Hobby servos are screwed down through 4.0 mm holes in plastic ears 2.5 mm thick. In this robot the screws are #4-40, 2.84 mm across, with heads 5.4 mm wide, and are drawn to 0.3 N m. Something is needed in each hole that centres the servo on its screws and lets them stay tight while the joint reverses with up to 0.82 N m. The ear must still be held without rattle. A robot has 22 servos with four holes each, which makes 88 pieces a year, for dry indoor use.

At 0.3 N m the screw pulls about 0.3 / (0.2 x 0.00284) = 530 N. Under the head that would put some 50 MPa on the plastic, which would creep until the screw was loose. A metal bush has to carry the load.

I take brass tube, 4 mm outside and 3 mm inside. It fills the ear's hole and leaves the screw 0.16 mm of play. The wall's 5.5 mm² carries the preload at 96 MPa, which free-cutting brass stands.

The length does the rest. At 2.47 mm the bush is 0.03 mm shorter than the ear is thick, so the head, or on seven servos a nut plate, nips the plastic by that much and then stops on brass. With 88 to make, stock tube pays: both diameters come finished, and each piece is only faced and parted off.

CAD program (CadQuery, mm):

```python
"""Ear bush."""

import cadquery as cq

FLANGE_T = 2.5
FLANGE_HOLE = 4.0
EAR_BUSH_BORE, EAR_NIP = 3.0, 0.03  # a bush of 4 x 0.5 tube fills each ear's hole under the screw's head, locates the servo and takes the preload
EAR_BUSH_L = FLANGE_T - EAR_NIP

result = (
    cq.Workplane("XY")
    .circle(FLANGE_HOLE / 2)
    .circle(EAR_BUSH_BORE / 2)
    .extrude(EAR_BUSH_L)
)
```
